Three of these stand between the electromagnet and the end plate of a motor's holding brake, on a 72 mm circle, and an armature with 7.1 mm guide holes slides along them. Between the two faces lie a friction disc of 4.6 mm and the 5.6 mm armature, and 0.15 mm of air must remain when the brake is on. An M4 screw passes through each and clamps the stack. The armature takes half the brake's torque, 13.9 Nm at a friction of 0.4, which puts about 64 N sideways on each piece. The end plate takes the other half and is held only by these pieces and their screws, so each joint with the electromagnet carries about 129 N. It must not lead magnetic flux past the air gap. At 12,000 motors a year, 36,000 are needed.

Length is the size that matters: 4.6 + 5.6 + 0.15 = 10.35 mm. An error here goes straight into a 0.15 mm air gap, so each piece is drilled and parted from bar, then ground to length.

Stainless 303 is practically non-magnetic, so the three pieces don't offer the coil's flux a way round the gap. It also cuts freely on the lathe and won't rust where the armature slides.

The outside is 7 mm, which gives the armature 0.1 mm of play in its holes. A 4.2 mm bore clears the screw and leaves a 1.4 mm wall. The chamfered end, 6.4 mm across, meets the end plate round its 4.5 mm screw hole, which leaves 16.3 mm² to carry the clamping force.

The part in FreeCAD (millimetres):

```python
"""Brake spacer."""

import FreeCAD as App
import Part
from FreeCAD import Vector

REAR_BEARING_AT = 176
WAVE_H = 2
ARMATURE_T = 5.6
DISC_T = 4.6
AIR_GAP, BRAKE_BODY_L, BRAKE_PILOT_H = 0.15, 24, 1.5
BRAKE_BACK_AT = REAR_BEARING_AT - WAVE_H - BRAKE_PILOT_H  # the wave washer sits on the brake's pilot
POLE_AT = BRAKE_BACK_AT - BRAKE_BODY_L
ARMATURE_AT = POLE_AT - AIR_GAP - ARMATURE_T
DISC_AT = ARMATURE_AT - DISC_T
SPACER_D = 7
SPACER_BORE = 4.2
SPACER_L = POLE_AT - DISC_AT

spacer = Part.makeCylinder(SPACER_D / 2, SPACER_L)
spacer = spacer.makeChamfer(0.3, [e for e in spacer.Edges if e.CenterOfMass.z < 0.01])
spacer = spacer.cut(Part.makeCylinder(SPACER_BORE / 2, SPACER_L + 2, Vector(0, 0, -1)))

result = spacer
Part.show(result)
```
